If a tote slips sideways in its carrier, a finger on each side has to stop it. The finger stands upright during travel and folds flat, 90 degrees forward, so that totes can pass.

It sits on a 12 mm shaft with a flat for a set screw. The tote is 300 mm high, and its underside is 35 mm above the shaft's axis. On the outer side, the nose of a fixed bush 16 mm across stands next to the finger. Two light sensors, each taught a switching distance, look up from 88 mm below the axis: one straight under the shaft must see something only when the gate is up, and one 143 mm forward must see the finger when it is down. Count on 150 N outward at the tip. 200 a year.

A flat profile does all of this, so it is cut from 12.7 mm 6061 plate, then reamed to 12 mm and tapped M4 through one side of the hub.

The finger reaches 188 mm above the shaft. That is 153 mm up the tote's side, just over half its height, so a tote is stopped above its middle and can't easily tip over the finger. At 16 mm wide, it bends under the tip load by 150 × 188 / 430 = 66 MPa, well inside what the alloy takes.

The outward push goes through the hub's face into the bush, so the set screw only has to turn the finger.

A tail of 50 mm points down when the gate is up and shows the lower sensor that it is. It stays 38 mm clear of it. Folded, the tail swings away and leaves only the hub, 74 mm off, while the finger covers the other sensor. The hub is 28 mm across, blended into the arm at 10 mm.

CAD program (CadQuery, mm):

```python
"""Gate finger."""

import cadquery as cq

PLATE_13 = 12.7
GATE_L = 188
GATE_TAIL = 50

# the tail shows the sensor under it that the gate is up
bar = (
    cq.Workplane("XY")
    .box(16, GATE_L + GATE_TAIL, PLATE_13)
    .edges("|Z")
    .fillet(7)
    .translate((0, (GATE_L - GATE_TAIL) / 2, 0))
)

finger = (
    cq.Workplane("XY")
    .circle(14)
    .extrude(PLATE_13 / 2, both=True)
    .union(bar)
    .edges("|Z")
    .filter(lambda e: 10 < abs(e.Center().y) < 14)
    .fillet(10)
    .faces(">Z")
    .workplane(origin=(0, 0, 0))
    .hole(12)
    .cut(cq.Workplane("YZ").circle(4 / 2).extrude(15))
)

result = finger
```
